Needed: the lid of an air-shower cabinet, under the booth's roof. It shuts two air spaces and a cable riser. Sizes in mm from the cabinet's middle, x away from the chamber.

- Surrounding sheets: inner faces at x -223.8 and 222.6, y ±498.8. Posts of 40 x 60 fill the two chamber-side corners.
- The roof lies flat on top. Its M8 bolts, at x ±180, y ±300, enter tapped plates of 70 x 70 fixed underneath.
- Hoisting by those four points: cabinet about 150 kg, so 370 N each.
- M8 hose nipples at x -65 and 145, y 0.
- Cables pass at x -65, y -420, where a grommet's 55 lip hangs 2 below the roof.
- Beneath: 750 Pa at x 66 to 222; 375 Pa at x -224 to 65, y -347 to 499. Joints must be sealable.
- Indoors, 15 to 35 °C.
- 120 a year, without press tools.

The roof needs a flat seat, so everything that stiffens this lid has to point down. It is a tray of 1.2 mm DC01, laser cut and folded, and powder-coated with the cabinet.

Four flanges, 20 deep, lie against the surrounding sheets and give them a lap for spot welds. The two chamber-side corners are notched 40 x 60 for the posts and have no flange there. The small reliefs at the folded corners are filled with sealant after coating.

Pressure lifts the deck with 750 x 0.156 x 1.0 + 375 x 0.289 x 0.846 = 209 N, which the welded rim holds. Hoisting is the larger load. The tapped plates end within 9 mm of the walls, so each 370 N passes into a flange with little bending of the sheet.

The bolt holes are 10, to clear M8, and the nipple holes 8.2. The cable hole is 60, which leaves 2.5 round the grommet's lip.

The model, in build123d:

```python
"""Top deck. Shuts the plenums and takes the roof bolts"""

from build123d import *

DEPTH = 1000
CABINET_W = 450
END_Y = DEPTH / 2
SKIN = 1.2


def grid(us, vs):
    return [(u, v) for v in vs for u in us]


def row(count, pitch, middle=0):
    return [middle + (k - (count - 1) / 2) * pitch for k in range(count)]


COLUMN_W = 40
COLUMN_D = 60
FLANGE = 20
ROOF_BOLTS = grid(row(2, 360), row(2, 600))
ROOF_BOLT_HOLE = 10
RISER = (-65, -420)  # cable way, from the cabinet's middle
RISER_D = 60
MOTOR_GLAND_HOLE = 16.5
TAPS = grid([-65, 145], [0])
TAP_HOLE = 8.2
MAINS_ENTRIES = row(2, 34)
MAINS_GLANDS = grid(MAINS_ENTRIES, [-390])


def drill(places, diameter, on=Location(), depth=None):
    """Holes at places on a plane of the piece in work: right through, or so deep to each side of the plane."""
    with Locations(*[on * Pos(*place) for place in places]):
        Hole(diameter / 2, depth)


def outline(corners):
    """A sketch through corners (x, y) or (x, y, radius), listed anticlockwise."""
    with BuildSketch(mode=Mode.PRIVATE) as shape:
        Polygon(*[corner[:2] for corner in corners], align=None)
        for x, y, radius in [corner for corner in corners if len(corner) == 3]:
            fillet(shape.vertices().sort_by_distance((x, y, 0))[0], radius)
    return shape.sketch


def folded(points, gauge, radii=None):
    """Section of folded sheet. The points run along one face, the metal lies to their left; inside radii of one gauge."""
    points = [Vector(*point) for point in points]
    normals = [(b - a).normalized().rotate(Axis.Z, 90) for a, b in zip(points, points[1:])]
    near, far = [], []
    for k, point in enumerate(points):
        before, after = normals[max(k - 1, 0)], normals[min(k, len(normals) - 1)]
        other = point + (before + after) * (gauge / (1 + before.dot(after)))
        near.append((point.X, point.Y))
        far.append((other.X, other.Y))
        if 0 < k < len(points) - 1:
            radius, left = radii[k - 1] if radii else gauge, before.cross(after).Z > 0
            near[-1] += (radius + gauge * left,)
            far[-1] += (radius + gauge * (not left),)
    return outline(near + far[::-1])


def flanged(corners, folds, depth, gauge):
    """A flat on z = 0 with a flange folded up beyond each of its edges in folds (anticlockwise, from and to)."""
    with BuildPart(mode=Mode.PRIVATE) as sheet:
        extrude(outline(corners), gauge)
        section = folded([(-gauge, 0), (2 * gauge, 0), (2 * gauge, depth)], gauge)
        for start, end in folds:
            back = Vector(*start) - Vector(*end)
            plane = Plane(end, x_dir=back.rotate(Axis.Z, 90), z_dir=back)
            extrude(plane * section, back.length, dir=back.normalized())
    return sheet.part


def deck():
    """A tray that fills the cabinet's plan, notched round the two columns."""
    inner, outer, end = 3 * SKIN - CABINET_W / 2, CABINET_W / 2 - 4 * SKIN, END_Y - 3 * SKIN
    notch_x, notch_y = SKIN + COLUMN_W - CABINET_W / 2, END_Y - SKIN - COLUMN_D
    half = [(inner, -notch_y), (notch_x, -notch_y), (notch_x, -end), (outer, -end)]
    corners = half + [(x, -y) for x, y in reversed(half)]
    return flanged(corners, [(corners[k], corners[(k + 1) % 8]) for k in (2, 3, 4, 7)], FLANGE, SKIN)


isolator = False

with BuildPart() as top:
    add(deck(), rotation=(180, 0, 0))
    drill(ROOF_BOLTS, ROOF_BOLT_HOLE)
    drill(TAPS, TAP_HOLE)
    drill([RISER], RISER_D)
    if isolator:
        drill(MAINS_GLANDS, MOTOR_GLAND_HOLE)

result = top.part
```
